Each half of a vacuum gripper carries an ejector and a vacuum switch that need a cover against knocks and dust. One design must serve both halves, turned by 180°. 600 a year.

Datum: the gripper's centre, on top of its 370 x 240 mm body.

- Ejector at x = 105: body 74 x 40 mm and 42 mm high, with a hose fitting on top; its foot is 110 x 40 mm.
- Silencer: 22 mm across, axis 13 mm up, running from the ejector's middle to y = -118. On the other half, at x = -105, it also points toward -y.
- Switch at x = 168: 13 mm across, 30 mm high, cable on top.
- M3 threads at x = 63.5 and 163.5, y = ±115.5.
- A valve in the middle reaches to x = 40.
- Exhaust air must escape. Keep it light.

At 600 a year a thin ABS moulding pays for a simple tool, and it is light and tough. The wall is 2 mm, and the sides have 2° of draft. All openings are formed by the core, so the tool needs no slides.

The hood runs from x = 42, 2 mm clear of the valve, to the body's edge. It is 34 mm high, so the switch fits under the roof with its cable leaving by a 14 mm hole. The ejector stands out through a window of 76 x 42 mm, which keeps its fitting in reach.

An arch, 29 mm wide and 25.5 mm high, lets out the silencer. Both ends have one, since the silencer is at the opposite end when the hood is turned. Ten slots in the roof, 46 x 5 mm, let out the rest of the exhaust.

Front and back step in by 10 mm above a 2 mm foot, which leaves a ledge for two screws at each end.

The model, in FreeCAD:

```python
"""Gripper hood. Over the ejector and the vacuum switch of one chamber."""

import math

import FreeCAD as App
import Part
from FreeCAD import Vector

CLEARANCE = {3: 3.4, 4: 4.5, 5: 5.5, 6: 6.6, 8: 9, 10: 11, 12: 14, 16: 18}
MANIFOLD = (370, 240, 18)
MANIFOLD_WALL = 8
POCKET_R = 12
EJECTOR_X = 105
EJECTOR = (110, 40, 42)
SILENCER = (22, 13, 118)  # diameter, height of its axis, length
HOOD_FROM, HOOD_WALL, HOOD_DRAFT = 42, 2, 2
HOOD_TIERS = ((1, 10, 15, 3), (3, 16, 34, 6))  # set back from the foot's ends, and from its front and back; height; radius of the top edge
HOOD_VENTS = (5, 20, 46, 5)  # in each of two rows: count, pitch, length, width
SWITCH_X = 168


def four(w, h):
    return [(i * w / 2, j * h / 2) for i, j in ((-1, -1), (1, -1), (1, 1), (-1, 1))]


HOOD_LONG, HOOD_X = MANIFOLD[0] / 2 - HOOD_FROM, (MANIFOLD[0] / 2 + HOOD_FROM) / 2
HOOD_SCREWS = [(HOOD_X + x, y) for x, y in four(100, MANIFOLD[1] - MANIFOLD_WALL - 1)]


def joined(arcs):
    """A closed wire of arcs with straight lines between them."""
    edges = []
    for arc, following in zip(arcs, arcs[1:] + arcs[:1]):
        edges += [arc, Part.makeLine(arc.Vertexes[-1].Point, following.Vertexes[0].Point)]
    return Part.Wire(edges)


def rounded_rectangle(x, w, h, r, z=0):
    return joined([
        Part.makeCircle(r, Vector(x + i, j, z), Vector(0, 0, 1), start, start + 90)
        for (i, j), start in zip(four(w - 2 * r, h - 2 * r), (180, 270, 0, 90))
    ])


def slot(x, y, length, width):
    """Lengthwise along y."""
    half = (length - width) / 2
    return joined([
        Part.makeCircle(width / 2, Vector(x, y + half, 0), Vector(0, 0, 1), 0, 180),
        Part.makeCircle(width / 2, Vector(x, y - half, 0), Vector(0, 0, 1), 180, 360),
    ])


def hood_body(wall=0.0):
    """Two drafted tiers with round edges; with wall, the room inside them."""
    parts = []
    for ends, sides, high, edge in HOOD_TIERS:
        w, h, r = HOOD_LONG - 2 * (ends + wall), MANIFOLD[1] - 2 * (sides + wall), POCKET_R - wall
        top = high - wall
        inset = top * math.tan(math.radians(HOOD_DRAFT))
        tier = Part.makeLoft([
            rounded_rectangle(HOOD_X, w, h, r),
            rounded_rectangle(HOOD_X, w - 2 * inset, h - 2 * inset, r - inset, top),
        ], True, True)
        rim = [e for e in tier.Edges if e.CenterOfMass.z > top - 0.01]
        parts.append(tier.makeFillet(edge - wall, rim))
    if not wall:
        foot = Part.Face(rounded_rectangle(HOOD_X, HOOD_LONG, MANIFOLD[1], POCKET_R / 2))
        parts.append(foot.extrude(Vector(0, 0, HOOD_WALL)))
    return parts[0].multiFuse(parts[1:]).removeSplitter()


def hood_openings():
    """In the roof for ejector, switch cable and exhaust, in the foot for the screws, and an arch at each end for the silencer."""
    (count, pitch, *vent), (d, axis, _) = HOOD_VENTS, SILENCER
    openings = [
        Part.Face(rounded_rectangle(EJECTOR_X, EJECTOR[0] - 34, EJECTOR[1] + 2, 2)).extrude(Vector(0, 0, EJECTOR[2])),
        Part.makeCylinder(7, EJECTOR[2], Vector(SWITCH_X, 0, 0)),
    ]
    for x, y in HOOD_SCREWS:
        openings.append(Part.makeCylinder(CLEARANCE[3] / 2, EJECTOR[2], Vector(x, y, 0)))
    for i in range(count):
        for y in (-MANIFOLD[1] / 4, MANIFOLD[1] / 4):
            x = HOOD_X + (i - (count - 1) / 2) * pitch
            openings.append(Part.Face(slot(x, y, *vent)).extrude(Vector(0, 0, EJECTOR[2])))

    high = axis + d / 2 + 1.5
    low_half = (d + 7) / 2
    top_half = low_half - high / math.tan(math.radians(86))
    y = -MANIFOLD[1]
    profile = Part.makePolygon([
        Vector(EJECTOR_X - low_half, y, 0),
        Vector(EJECTOR_X + low_half, y, 0),
        Vector(EJECTOR_X + top_half, y, high),
        Vector(EJECTOR_X - top_half, y, high),
        Vector(EJECTOR_X - low_half, y, 0),
    ])
    arch = Part.Face(profile).extrude(Vector(0, 2 * MANIFOLD[1], 0))
    shoulders = [e for e in arch.Edges if e.CenterOfMass.z > high - 0.01 and e.Length > MANIFOLD[1]]
    openings.append(arch.makeFillet(d / 2, shoulders))
    return openings


hood = hood_body().cut(hood_body(HOOD_WALL))
hood = hood.cut(hood_openings()).removeSplitter()

result = hood
Part.show(result)
```
